Fifty of these are needed a year, one for each robot. The knob works a quarter-turn catch on a small hatch by finger and thumb, and has to stay where it is left. Datum: catch axis, z outward from the hatch's outer face, mm.
- Catch spindle: 5 in diameter with two flats 4 apart and parallel to the catch's locking bit, ending at z 3.6. An M2×14 socket screw, head 3.8 × 2, ties the knob to it and should not stand proud.
- An O-ring, 5 × 1.5, goes round the spindle between hatch and knob to give friction.
- Hatch: an arc groove on a radius of 6.2, 2.6 wide and 1.3 deep. It is laid out for a 2.2 mm follower that starts 225 degrees counter-clockwise from the catch's locking bit and travels 90 degrees.
- Finger torque against the end stops: 50 N mm.
- The user should see at a glance which way it is turned.

Finger torque and a visible direction suggest a disc with a bar across it. The disc is 16 mm across and 2.6 mm thick. The bar is 6.8 mm wide, rises 4 mm above the disc and overhangs it by 2 mm at one end as a pointer. Its other end stops 0.8 mm short of the disc's edge, which keeps the corners within the disc.

The knob is a PETG print made on its grip, so the ring's seat, the socket and the lug face up and come out clean. The disc needs support on both sides of the bar.

The ring's seat leaves 1.2 mm for a 1.5 mm cord. That squeezes it by a fifth, and the friction holds the setting. The socket has 0.2 mm of play over the spindle's flats. Above it, 1.2 mm of material is clamped between spindle and screw head, and the head lies in a gap through the bar, level with its top. The socket is 5.2 mm across its round sides and reaches 0.8 mm up into the bar. That sets the bar's width: 6.8 mm leaves walls of 0.8 mm there, where 5.5 mm would leave only 0.15 mm, too thin to print.

The stop lug is 2.2 mm thick and reaches 1.1 mm into the groove. At 50 N mm it takes 50 / 6.2 = 8 N, which bends its root with about 6 MPa. The disc also has a small blind hole.

The part in build123d (millimetres):

```python
"""Catch knob."""

from functools import cache
from build123d import *

FIT = 0.2
LEAD_IN = 0.3
RIM = 1.2
CLEAR = 2.3
SPINDLE_D = 5
SPINDLE_FLATS = 4
KNOB_D, KNOB_T, GRIP_W, GRIP_H, SOCKET_H, KNOB_HOLE = 16, 2.6, 6.8, 4, 2.4, 1.4  # the grip's width leaves walls of 0.8 beside the socket
STOP_R = 6.2
STOP_D = 2.2
STOP_H = 1.1
STOP_FROM = 225
RING_GAP = 1.2
RING_SEAT = 9
X, Y, Z = Vector(1, 0, 0), Vector(0, 1, 0), Vector(0, 0, 1)
ADD, CUT, KEEP = Mode.ADD, Mode.SUBTRACT, Mode.INTERSECT
LOW, UP = (Align.MIN,) * 3, (Align.CENTER, Align.CENTER, Align.MIN)


def block(xs, ys, zs, mode=ADD):
    """A box between two values of x, of y and of z."""
    with Locations((min(xs), min(ys), min(zs))):
        Box(*(abs(b - a) for a, b in (xs, ys, zs)), align=LOW, mode=mode)


def both(half):
    return -half, half


def prism(axis, span, corners, mode=ADD):
    """An outline drawn across an axis, extruded along it over the span. A third number rounds that corner."""
    plane = {"x": Plane.YZ.offset(span[0]), "y": Plane.XZ.offset(-span[0]), "z": Plane.XY.offset(span[0])}[axis]
    with BuildSketch(plane) as outline:
        Polygon(*[c[:2] for c in corners], align=None)
        for u, v, radius in (c for c in corners if len(c) == 3):
            fillet(outline.vertices().sort_by_distance((u, v, 0))[0], radius)
    extrude(outline.sketch, span[1] - span[0], dir={"x": X, "y": Y, "z": Z}[axis], mode=mode)


def boss(at, way, d, length, mode=ADD):
    with Locations(Plane(at, z_dir=way)):
        Cylinder(d / 2, length, align=UP, mode=mode)


def bore(at, way, d, depth, lead=LEAD_IN):
    """A hole from a face inward, with a lead-in at its mouth."""
    boss(at, way, d, depth, CUT)
    if lead:
        with Locations(Plane(at, z_dir=way)):
            Cone(d / 2 + lead, d / 2, lead, align=UP, mode=CUT)


KNOB_Z = FIT
SPINDLE_END = RING_GAP + SOCKET_H


@cache
def make_catch_knob():
    top = KNOB_Z + KNOB_T + GRIP_H
    with BuildPart() as knob:
        boss((0, 0, KNOB_Z), Z, KNOB_D, KNOB_T)
        prism("x", both(GRIP_W / 2), [(-KNOB_D / 2 - 2, KNOB_Z), (KNOB_D / 2 - 0.8, KNOB_Z), (KNOB_D / 2 - 0.8, top, 2), (-KNOB_D / 2 + 1, top, 1), (-KNOB_D / 2 - 2, KNOB_Z + KNOB_T)])
        boss((0, 0, KNOB_Z), Z, RING_SEAT, RING_GAP - KNOB_Z, CUT)
        with BuildSketch(Plane.XY.offset(SPINDLE_END)):
            Circle((SPINDLE_D + FIT) / 2)
            Rectangle(KNOB_D, SPINDLE_FLATS + FIT, mode=KEEP)
        extrude(amount=-SOCKET_H, mode=CUT)
        block(both(GRIP_W), both(2.2), (SPINDLE_END + RIM, top), CUT)
        bore((0, 0, SPINDLE_END + RIM), -Z, CLEAR, RIM, 0)
        bore((STOP_R, 0, KNOB_Z + KNOB_T), -Z, KNOB_HOLE, KNOB_T / 2, 0)
        boss((X * STOP_R).rotate(Axis.Z, STOP_FROM) + Z * KNOB_Z, -Z, STOP_D, KNOB_Z + STOP_H)
        chamfer(knob.faces().sort_by(Axis.Z)[0].edges(), FIT)
    return knob.part


result = make_catch_knob()
```
